This part carries a bench rack that draws magnetic beads to the sides of sixteen tubes; 500 are needed a year. From the centre of its underside (y rearwards, z up, mm), tubes stand at x = ±12, ±36, ±60 and ±84: 12x75 round-bottomed at y = -13.5, tips at z = 31.5, and 16.9 conical at y = 11.5, tips near z = 10, seen from their own sides and guided by 12.8 and 17.4 holes in a top plate. Between each pair, at y = -2.15, two 12x8 magnets are potted, 40 long above and 25 below; the 234x50 plate, corners R6, lies at z = 82, with M4x40 screws from below at (±109.75, 0) entering it by 6, and 3x12 dowels at (±109.75, 15) standing 4 proud, while 10x3 pads at (±94.5, ±31) stand 1.5 out. It meets spills and alcohol, and 19 N in lifting.

The magnets must come close to both tubes, so a wall stands between the rows with a groove for each tube, and pockets 8.3 mm wide leave skins of 0.8 mm. Pockets from above and below, 41.5 and 39 mm deep, stay within reach of an 8 mm cutter; a 1.5 mm web parts them.

I mill it from 6061-T6 plate, underside first, and anodise it against spills. Open windows show the tubes. The front floor, at 35.5 mm, has round dimples that seat the tubes 4 mm down; the rear one, at 17 mm, has 90 degree funnels that centre the cones and drain through the base.

The pads lie outside the 50 mm width, so four toes reach out 15 mm, with a 1.5 mm recess under each. End pillars 14.5 mm wide carry the plate's ends. Each has a reamed dowel hole and an 8 mm counterbore, 48 mm deep, which lets a 40 mm screw enter the plate by 6 mm.

The model, in FreeCAD:

```python
"""Body."""

import FreeCAD as App
import Part
from FreeCAD import Vector
from math import radians, sin, tan

LENGTH, WIDTH, CORNER_R = 234, 50, 6
EDGE = 0.5  # broken edges
PLACES, PITCH = 8, 24
SMALL_Y, SMALL_D = -13.5, 12.8  # 12x75 hole
LARGE_Y, LARGE_D = 11.5, 17.4  # tube 15 hole
PLACE_X = [(i - (PLACES - 1) / 2) * PITCH for i in range(PLACES)]
BODY_H, PILLAR_BEVEL = 82, 1.5  # the rear bevels mirror the front ones
WINDOW = 205
FRONT_WALL_Y, FRONT_SILL = -11.5, 35.5
FRONT_CORNER_R = 5  # radius of a cutter that reaches the sill
REAR_WALL_Y, REAR_SILL, REAR_CORNER_R = 7.5, 17, 8.5  # the sill lies just above the toes, so that the long tubes stand low
REAR_SILL_EDGE = 194  # length of the rear sill's chamfer
DIMPLE_R, DIMPLE_DEPTH = 6, 4  # takes the round bottom of a 12x75 tube
TIP_D, TIP_DEPTH, TIP_ANGLE = 6, 1.2, 118  # cone in the middle of each dimple
TIP_CONE = TIP_D / 2 / tan(radians(TIP_ANGLE / 2))
SEAT_D, DRAIN_D = 17.2, 4.5  # rear seats: 90 degree funnels for conical and 17x95 round bottoms, drained through the base
TOE_X, TOE_H, TOE_OUT = 94.5, 14.5, 15  # the rear pair mirrors the front pair
TOE_TIP, TOE_ROOT, TOE_TIP_R, TOE_ROOT_R, TOE_BLEND = 14, 25, 2, 3.5, 2
TOE_SHOULDER = 4.5  # the toe's chamfer ends this far from the wall
MAGNET_T = 8
UPPER_H = 40
BOND, SEAL, FREEBOARD = 0.15, 1, 0.5  # epoxy beside and above a magnet, and how far it stays inside the mouth
POCKET_W, WEB = 18, 1.5  # the pocket's round ends hold the magnet's corners within 0.4 of its place
POCKET_T = MAGNET_T + 2 * BOND
UPPER_DEPTH = UPPER_H + SEAL + FREEBOARD
LOWER_DEPTH = BODY_H - UPPER_DEPTH - WEB
POCKET_Y = (SMALL_Y + SMALL_D / 2 + LARGE_Y - LARGE_D / 2) / 2
PILLAR_X = (LENGTH + WINDOW) / 4
SCREW_L = 40
CLEAR_D, COUNTERBORE_D, ENGAGED = 4.5, 8, 6
DOWEL_IN = 8
DOWEL_Y = 15
DOWEL_PRESS, DOWEL_DRILL, DOWEL_DRILL_DEPTH = 2.98, 2.8, 8.5  # the pins are pressed home to the end of the reamed part
PAD_Y, RECESS_D, RECESS_DEPTH = 31, 10.5, 1.5  # one pad under each toe
HEAD_Z = BODY_H + ENGAGED - SCREW_L
SCREWS = [(side * PILLAR_X, 0) for side in (-1, 1)]
DOWELS = [(side * PILLAR_X, DOWEL_Y) for side in (-1, 1)]
PADS = [(x, y) for x in (-TOE_X, TOE_X) for y in (-PAD_Y, PAD_Y)]


def row(y, z=0):
    """The eight places of one row."""
    return [Vector(x, y, z) for x in PLACE_X]


def rounded_face(corners):
    """A flat face from its corners, each a point and a radius (0 for a sharp one)."""
    bends = []
    for i, (point, radius) in enumerate(corners):
        back = (corners[i - 1][0] - point).normalize()
        ahead = (corners[(i + 1) % len(corners)][0] - point).normalize()
        half = back.getAngle(ahead) / 2
        reach = radius / tan(half)
        middle = point + (back + ahead).normalize() * (radius / sin(half) - radius)
        bends.append((point + back * reach, middle, point + ahead * reach, radius))
    edges = []
    for i, (start, middle, end, radius) in enumerate(bends):
        edges.append(Part.LineSegment(bends[i - 1][2], start).toShape())
        if radius:
            edges.append(Part.Arc(start, middle, end).toShape())
    return Part.Face(Part.Wire(edges))


def base_outline():
    """The body from above, with its four toes."""
    toe = [
        (TOE_ROOT / 2, 0, TOE_ROOT_R),
        (TOE_TIP / 2, TOE_OUT, TOE_TIP_R),
        (-TOE_TIP / 2, TOE_OUT, TOE_TIP_R),
        (-TOE_ROOT / 2, 0, TOE_ROOT_R),
    ]
    rear = [(LENGTH / 2, WIDTH / 2, CORNER_R)]
    rear += [(toe_x + x, WIDTH / 2 + y, r) for toe_x in (TOE_X, -TOE_X) for x, y, r in toe]
    rear += [(-LENGTH / 2, WIDTH / 2, CORNER_R)]
    front = [(-x, -y, r) for x, y, r in rear]
    return rounded_face([(Vector(x, y, 0), r) for x, y, r in rear + front])


def window(side, wall_y, sill, sill_edge, corner_r, tube_y, tube_d):
    """The room on one side of the wall, with a groove for each tube."""
    face_y = side * WIDTH / 2
    height = BODY_H - sill
    low_y, high_y = wall_y + face_y - WIDTH / 2, wall_y + face_y + WIDTH / 2
    corners = [(-WINDOW / 2, low_y), (WINDOW / 2, low_y), (WINDOW / 2, high_y), (-WINDOW / 2, high_y)]
    room = rounded_face([(Vector(x, y, sill), corner_r) for x, y in corners]).extrude(Vector(0, 0, height))
    diamond = [(EDGE, 0), (0, EDGE), (-EDGE, 0), (0, -EDGE), (EDGE, 0)]
    cutters = []
    for x in (-WINDOW / 2, WINDOW / 2):  # breaks the pillars' edges
        wire = Part.makePolygon([Vector(x + u, face_y + v, sill) for u, v in diamond])
        cutters.append(Part.Face(wire).extrude(Vector(0, 0, height)))
    # breaks the sill's edge
    wire = Part.makePolygon([Vector(-sill_edge / 2, face_y + u, sill + v) for u, v in diamond])
    cutters.append(Part.Face(wire).extrude(Vector(sill_edge, 0, 0)))
    cutters += [Part.makeCylinder(tube_d / 2, height, p) for p in row(tube_y, sill)]
    return room.multiFuse(cutters).removeSplitter()


def pocket(place, depth):
    """A slot with round ends, upwards from its place."""
    r = POCKET_T / 2
    x = POCKET_W / 2 - r
    wire = Part.Wire([
        Part.LineSegment(place + Vector(-x, -r, 0), place + Vector(x, -r, 0)).toShape(),
        Part.Arc(place + Vector(x, -r, 0), place + Vector(x + r, 0, 0), place + Vector(x, r, 0)).toShape(),
        Part.LineSegment(place + Vector(x, r, 0), place + Vector(-x, r, 0)).toShape(),
        Part.Arc(place + Vector(-x, r, 0), place + Vector(-x - r, 0, 0), place + Vector(-x, -r, 0)).toShape(),
    ])
    return Part.Face(wire).extrude(Vector(0, 0, depth))


outline = base_outline()

# Block, blended into the toes and bevelled under the plate
half_end = [
    (WIDTH / 2 + TOE_SHOULDER, 0, 0),
    (WIDTH / 2 + TOE_SHOULDER, TOE_H, 0),
    (WIDTH / 2, TOE_H, TOE_BLEND),
    (WIDTH / 2, BODY_H - PILLAR_BEVEL, 0),
    (WIDTH / 2 - PILLAR_BEVEL, BODY_H, 0),
]
end = half_end + [(-y, z, r) for y, z, r in reversed(half_end)]
body = rounded_face([(Vector(-LENGTH, y, z), r) for y, z, r in end]).extrude(Vector(2 * LENGTH, 0, 0))
body = body.common(outline.extrude(Vector(0, 0, BODY_H)))

# Toes
toes = outline.extrude(Vector(0, 0, TOE_H))
toes = toes.makeChamfer(EDGE, [e for e in toes.Edges if e.CenterOfMass.z > TOE_H - EDGE])
body = body.fuse(toes).removeSplitter()
body = body.makeChamfer(EDGE, [e for e in body.Edges if e.CenterOfMass.z < EDGE / 2])

# Windows, front and rear
body = body.cut(window(-1, FRONT_WALL_Y, FRONT_SILL, WINDOW, FRONT_CORNER_R, SMALL_Y, SMALL_D))
body = body.cut(window(1, REAR_WALL_Y, REAR_SILL, REAR_SILL_EDGE, REAR_CORNER_R, LARGE_Y, LARGE_D))

# Dimples in front, drained seats behind
body = body.cut([Part.makeSphere(DIMPLE_R, p) for p in row(SMALL_Y, FRONT_SILL - DIMPLE_DEPTH + DIMPLE_R)])
tip_z = FRONT_SILL - DIMPLE_DEPTH - TIP_DEPTH
body = body.cut([Part.makeCylinder(TIP_D / 2, DIMPLE_DEPTH, p) for p in row(SMALL_Y, tip_z + TIP_CONE)])
body = body.cut([Part.makeCone(0, TIP_D / 2, TIP_CONE, p) for p in row(SMALL_Y, tip_z)])
body = body.cut([Part.makeCone(0, SEAT_D / 2, SEAT_D / 2, p) for p in row(LARGE_Y, REAR_SILL - SEAT_D / 2)])
body = body.cut([Part.makeCylinder(DRAIN_D / 2, REAR_SILL, p) for p in row(LARGE_Y)])

# Magnet pockets, from above and below
for z, depth in ((BODY_H - UPPER_DEPTH, UPPER_DEPTH), (0, LOWER_DEPTH)):
    body = body.cut([pocket(p, depth) for p in row(POCKET_Y, z)])

# Dowel holes, from above
for diameter, depth in ((DOWEL_PRESS, DOWEL_IN), (DOWEL_DRILL, DOWEL_DRILL_DEPTH)):
    body = body.cut([Part.makeCylinder(diameter / 2, depth, Vector(x, y, BODY_H - depth)) for x, y in DOWELS])

# Screw holes and pad recesses, from below
for diameter, depth in ((COUNTERBORE_D, HEAD_Z), (CLEAR_D, BODY_H)):
    body = body.cut([Part.makeCylinder(diameter / 2, depth, Vector(x, y, 0)) for x, y in SCREWS])
body = body.cut([Part.makeCylinder(RECESS_D / 2, RECESS_DEPTH, Vector(x, y, 0)) for x, y in PADS])

result = body
Part.show(result)
```
